In a small gearmotor this compound gear passes the torque to the output gear, and it is the most heavily loaded of the loose gears. It spins on a fixed, hardened 1.2 mm pin at about 360 rpm. Taking heights from its underside: an acetal pinion with 10 teeth, module 0.3, profile shift +0.35 and 3.7 mm over the tips, drives it 32:10 and spans -0.45 to 2.35. The acetal output gear with 22 teeth, module 0.4, profile shift +0.21 and 9.85 mm over the tips, lies between 2.45 and 6.25 and is driven 22:8. Both centres are 6.2 mm, the pressure angle is 25 degrees. The gear below ends at -0.1, and the cover's roof is at 6.5. The case walls are 10.5 mm apart. When a pupil holds the wheel, the gear carries 0.06 N m. It is greased once, and 20,000 are needed yearly.

The 8-tooth pinion settles the material. At 0.06 N m and a working radius of 1.65 mm it sees 36 N. With all of that on one tooth tip I estimate 83 MPa. Acetal yields at 65; damp PA6 with 30% glass holds 110. Plain nylon pairs well with acetal, but the glass wears the acetal gears on both sides faster; the grease only slows this. So gearmotors with gears from the first shots must run under load, and their acetal teeth be checked for wear, before the 20,000 are moulded.

The gear is moulded in one piece: a 32-tooth wheel 2.1 mm thick and 9.85 over its tips, then the pinion up to 6.4. That leaves 0.1 mm under the roof. The pinion covers the output gear's full width.

The 1.24 mm bore runs on the pin with 0.04 mm of play and leaves about 0.6 mm of wall under the pinion's roots. A thick, glass-filled wheel wants a generous gate, so it is 1.2 mm across. It breaks off in a pocket 0.6 deep, clear of the gear below.

The model, in CadQuery:

```python
"""Third gear."""

import math
import cadquery as cq

LEAD_IN = 0.3
PIN_X, MOTOR_X = 6.2, 11.6  # the gear pin's and the motor's axis
PIN_D = 1.2
PIN_PLAY = 0.04
STAGES = [(0.2, 9, 46, 0.7, 2.4, 9.2), (0.3, 9, 33, 0.33, 3.45, 10.1), (0.3, 10, 32, 0.35, 3.7, 9.85), (0.4, 8, 22, 0.22, 4.15, 9.85)]
PRESSURE_ANGLE, TIP_ROOM, BACKLASH = 25, 0.07, 0.04
THIRD_GEAR = (18.4, 20.5, 24.8)
GATE_R = 2.8  # from the axis; a pocket under each wheel hides the stub of its pin gate
THICK_GATE = (1.2, 1.8, 0.6)
CENTRES = [MOTOR_X - PIN_X, PIN_X, PIN_X, PIN_X]


def polar(radius, degrees):
    return (radius * math.cos(math.radians(degrees)), radius * math.sin(math.radians(degrees)))


def involute(angle):
    return math.tan(angle) - angle


def teeth(number, pinion):
    """The involute outline of a stage's pinion or wheel, with full round roots and a tooth on +x. The wheel's shift is what leaves the backlash."""
    (module, small, large, shift, *tips), centres, angle = STAGES[number], CENTRES[number], math.radians(PRESSURE_ANGLE)
    working = math.acos(module * (small + large) / 2 * math.cos(angle) / centres)
    shifts = ((involute(working) - involute(angle)) * (small + large) - BACKLASH / module) / (2 * math.tan(angle))
    count, shift, (own, mate) = (small, shift, tips) if pinion else (large, shifts - shift, tips[::-1])
    base, tip, root = module * count / 2 * math.cos(angle), own / 2, centres - mate / 2 - TIP_ROOM

    def slope(radius):
        return math.acos(min(base / radius, 1))

    def half(radius):
        return math.degrees((math.pi / 2 + 2 * shift * math.tan(angle)) / count + involute(angle) - involute(slope(radius)))

    foot = root
    for _ in range(5):  # where the root's arc meets the flank
        gap = math.radians(180 / count - half(foot))
        foot = root + foot * gap * math.tan(math.pi / 4 - (slope(foot) + gap) / 2)
    start = max(base, foot)
    radii = [start + (tip - start) * (k / 5) ** 1.5 for k in range(6)]
    gear = cq.Workplane("XY").moveTo(*polar(foot, -half(foot)))
    for k in range(count):
        at, then = 360 * k / count, 360 * (k + 1) / count
        rise = [polar(r, at - half(r)) for r in radii]
        fall = [polar(r, at + half(r)) for r in reversed(radii)]
        if foot < base:
            gear = gear.lineTo(*rise[0])
        gear = gear.spline(rise[1:], includeCurrent=True).lineTo(*fall[0]).spline(fall[1:], includeCurrent=True)
        if foot < base:
            gear = gear.lineTo(*polar(foot, at + half(foot)))
        gear = gear.threePointArc(polar(root, (at + then) / 2), polar(foot, then - half(foot)))
    return gear.close()


def bore(d, depth, lead_in=LEAD_IN):
    """What a bore takes away, from its chamfered mouth at z = 0 upward."""
    return (
        cq.Workplane("XZ")
        .polyline([(0, 0), (d / 2 + lead_in, 0), (d / 2, lead_in), (d / 2, depth), (0, depth)])
        .close()
        .revolve(360, (0, 0), (0, 1))
    )


number = 2
heights = THIRD_GEAR
gate = THICK_GATE

low, face, top = heights
result = (
    teeth(number, False)
    .extrude(face - low)
    .union(teeth(number + 1, True).extrude(top - low))
    .cut(bore(PIN_D + PIN_PLAY, top - low))
    .cut(cq.Workplane("XY").center(GATE_R, 0).circle(gate[1] / 2).extrude(gate[2]))
)
```
